A gearbox that hangs on a wheel shaft must not turn with it, and this piece ties it to the wheel's fork. The gearbox's face has four M8 threads on a 100 mm circle round the shaft, at 45 degrees to the line to the anchor, and a 50 mm hollow shaft stands 12 mm out of it; the anchor is an M12 bolt 150 mm from the shaft's axis, in an elastic bush of 25.06 mm outside and 24 mm long. Peak torque is 240 N m either way. With its motor the gearbox weighs 40 kg, centred about 185 mm from the shaft's axis, level with it and on the side away from the anchor. The wheel bearing's bolt heads come within 19 mm of the gearbox's face, a supply cable is clipped on with an M4 screw 103 mm from the shaft towards the anchor, and we need 120 a year.

The weight adds 73 N m to the peak torque one way, and at 150 mm these 313 N m make 2.1 kN at the anchor. A flat plate in line with the force carries that easily, so room and the bush set its thickness.

There are 19 mm before the gearbox's face. A 10 mm plate and 5.3 mm bolt heads leave 3.7 clear. Ten millimetres also hold the pressed-in bush and the M4 thread for the cable clip. The bending at the inner bolts, about 239 N m, gives only some 13 MPa, so S235 is enough.

The outline is two circles joined by tangents. A 65 mm radius leaves 10.5 outside the four 9 mm holes, and a 26 mm radius leaves 13.5 round the bush. The 62 mm bore clears the hollow shaft by 6 all round. The plate is laser-cut and zinc plated, and the bush's hole is reamed to 25, because a laser edge wouldn't hold the press fit.

CAD program (FreeCAD, mm):

```python
"""Torque arm."""

import math
import FreeCAD as App
import Part
from FreeCAD import Vector

ARM_T = 10
ARM_L = 150
ARM_HUB_R = 65
ARM_EYE_R = 26
ARM_BORE = 62
ARM_BUSH_D = 25
ARM_CLIP = 103
GEAR_PCD = 100  # circle of the four M8 threads in the gearbox's face
CLEAR = {3: 3.4, 4: 4.5, 5: 5.5, 6: 6.6, 8: 9, 10: 11, 12: 13.5, 16: 17.5}


def circle_of(pcd, count, start=45):
    return [(pcd / 2 * math.cos(math.radians(start + 360 * k / count)), pcd / 2 * math.sin(math.radians(start + 360 * k / count))) for k in range(count)]


def rounds(d, centres):
    return [Part.makeCylinder(d / 2, ARM_T, Vector(x, y, 0)) for x, y in centres]


lean = math.asin((ARM_HUB_R - ARM_EYE_R) / ARM_L)
hub, eye = [Vector(x - r * math.sin(lean), r * math.cos(lean), 0) for x, r in ((0, ARM_HUB_R), (-ARM_L, ARM_EYE_R))]
hub_low, eye_low = [Vector(p.x, -p.y, 0) for p in (hub, eye)]
outline = Part.Wire([
    Part.Arc(hub_low, Vector(ARM_HUB_R, 0, 0), hub).toShape(),
    Part.LineSegment(hub, eye).toShape(),
    Part.Arc(eye, Vector(-ARM_L - ARM_EYE_R, 0, 0), eye_low).toShape(),
    Part.LineSegment(eye_low, hub_low).toShape(),
])
arm = Part.Face(outline).extrude(Vector(0, 0, ARM_T))
holes = rounds(ARM_BORE, [(0, 0)])
holes += rounds(ARM_BUSH_D, [(-ARM_L, 0)])
holes += rounds(4, [(-ARM_CLIP, 0)])
holes += rounds(CLEAR[8], circle_of(GEAR_PCD, 4))
arm = arm.cut(holes)

result = arm
Part.show(result)
```
